Users read a thermal cycler's display through this clear cover, which must also keep a 20 mL spill out of the opening below it. It lies on a flat facing sheet 173.4 mm wide; from the middle of that sheet's rear edge, where the flat surface begins, the display opening is 130 x 37 mm and centred 31.5 mm down the slope, the nearest key openings start at 67.6 mm, and the display's glass lies 2.7 mm below the sheet's surface and must not be touched when someone presses on the cover. The surface is wiped with 70% ethanol, and 3,000 are needed each year.

The opening has to be closed against liquid and stay readable. A plain rectangle of clear polycarbonate, 173.4 x 63 x 0.8 mm, does that with no frame. It is cut with a steel-rule die and held by adhesive.

It covers the facing sheet's full width, so neither of its side edges lies on the sheet to collect dirt. That leaves a glued border of 21.7 mm at the sides and 13 mm above and below the opening, a long way for liquid to creep. The front edge stops 4.6 mm before the key openings.

Thickness decides how far a finger can push it in. With its edges glued all round, 1 N in the middle bends it by 0.00725 x 1 N x 37² mm² / 114 N mm = 0.09 mm. At that rate about 30 N would close the 2.7 mm gap to the glass. But the sum holds only up to about half the cover's thickness, 0.4 mm; beyond that the cover also stretches and grows stiffer, so the gap should take well over 30 N to close, an estimate still to be tested. The corners have a radius of 0.5 mm.

CAD program (OpenSCAD, mm):

```openscad
// Window.

$fn = 96;

GAP = 0.3;
DESK_HALF = 87;
WINDOW_L = 63;
WINDOW_T = 0.8;

module patch(x0, x1, y0, y1, r = 0) {
    translate([(x0 + x1) / 2, (y0 + y1) / 2])
        offset(r = r)
            square([abs(x1 - x0) - 2 * r, abs(y1 - y0) - 2 * r], center = true);
}

module window_flat() {
    patch(GAP - DESK_HALF, DESK_HALF - GAP, 0, WINDOW_L, 0.5);
}

linear_extrude(height = WINDOW_T)
    window_flat();
```
